- One of two side handles by which gloved people carry a wafer pod.
- Load: 80 N upward, about the whole full pod on one hand.
- Datum: centre of a round mount on the pod's side wall, and the plane of its rib tops; sizes in mm.
- Six ribs bear in that plane, 69 to 76 from the centre. A ring round them, 152 across inside, stands 6 above the plane.
- Two screw bosses, 8.4 across at the plane, rise to 7 above it, 67.5 either side of centre. Their line leans 30° from vertical, top forward; the grip follows it. Pilots suit 3.5 mm screws.
- The wall lies 1 to 3 behind the plane.
- Four gloved fingers need room of at least 95 x 25.
- Storage bays leave 61 outward from the plane.
- Washed with the pod in ultrapure water and dried at 60 °C.
- 100,000 a year.

A hand needs room behind the bar, and the mount offers a wide circle to spread the load. I make disc and bar as one injection moulding in PC, which is tough and stands the 60 °C drying.

The disc is 151.4 across and 3 thick. It has about 0.35 of play in the ring, less than the screws have in their 4.4 holes, so upward load reaches the ring first. With the hand's 80 N about 32 out, the lower screw, 131 below the top rib, holds roughly 80 x 32 / 131 = 20 N.

The bar stands 37 out, well within the 61 allowed, so it needs no hinge. It is a hollow channel with 3 mm walls. The room for fingers is 97 x 27 at its tightest, and the rims they hook round are rounded at 1.3.

A window through the disc lets the mould's core reach the underside of the bar, so no slides are needed. Caps over the bosses put 3 mm under the screw heads.

CAD program (build123d, mm):

```python
"""Handle."""

from math import radians, tan
from build123d import *

DRAFT = 1
PLATE = 3
CLEAR = 4.4
BOSS = 8.5
WALL = 4
MOUNT_R = 80
GRIP_H = 37
GRIP_SCREW = 67.5
GRIP_BOSS_H = 7
FINGER_ROOM = (102, 50, 28)
UP = (Align.CENTER, Align.CENTER, Align.MIN)
CUT = Mode.SUBTRACT


def rect(width, height, radius=0):
    with BuildSketch() as sketch:
        RectangleRounded(width, height, radius) if radius else Rectangle(width, height)
    return sketch.sketch


def boss(d, z0, z1, mode=Mode.ADD, draft=DRAFT):
    """A round boss or pocket, d across at z0, that narrows toward z1."""
    with Locations(Pos(Z=z0) * Rot(X=180 * (z1 < z0))):
        Cone(d / 2, d / 2 - abs(z1 - z0) * tan(radians(draft)), abs(z1 - z0), align=UP, mode=mode)


def bore(d, z0, z1, mode=CUT):
    """A straight hole, or a pin."""
    with Locations((0, 0, min(z0, z1))):
        Cylinder(d / 2, abs(z1 - z0), align=UP, mode=mode)


def drafted(outline, z0, z1, draft=DRAFT):
    """A pad, rib or pocket with that outline at z0, that narrows toward z1."""
    face = outline.face() if (outline.face().normal_at().Z > 0) == (z1 > z0) else -outline.face()
    return Solid.extrude_taper(Pos(Z=z0) * face, (0, 0, z1 - z0), draft)


def grip(wall):
    """The handle's bar, that far inside its skin."""
    with BuildPart() as bar:
        add(drafted(rect(118 - 2 * wall, 34 - 2 * wall, 12 - wall), 0, GRIP_H - wall, 4))
        fillet(bar.faces().sort_by(Axis.Z)[-1].edges(), 7 - wall)
    return bar.part


def grip_room():
    with BuildPart() as room:
        add(grip(PLATE))
        add(drafted(rect(*FINGER_ROOM[:2], 8), -1, FINGER_ROOM[2], 5))
    return room.part


with BuildPart() as handle:
    bore(2 * (MOUNT_R - WALL - 0.3), 0, PLATE, Mode.ADD)  # the disc sits in the shell's ring
    add(grip(0))
    add(grip_room(), mode=CUT)
    rims = handle.edges().filter_by(Axis.X).filter_by_position(Axis.Z, FINGER_ROOM[2] - 0.1, FINGER_ROOM[2] + 0.1)
    fillet(rims, 1.3)  # the fingers hook round these edges
    with Locations((GRIP_SCREW, 0), (-GRIP_SCREW, 0)):
        boss(BOSS + 5.5, PLATE, GRIP_BOSS_H + PLATE)
        boss(BOSS + 0.8, 0, GRIP_BOSS_H, CUT)
        bore(CLEAR, 0, GRIP_BOSS_H + PLATE)

result = handle.part
```
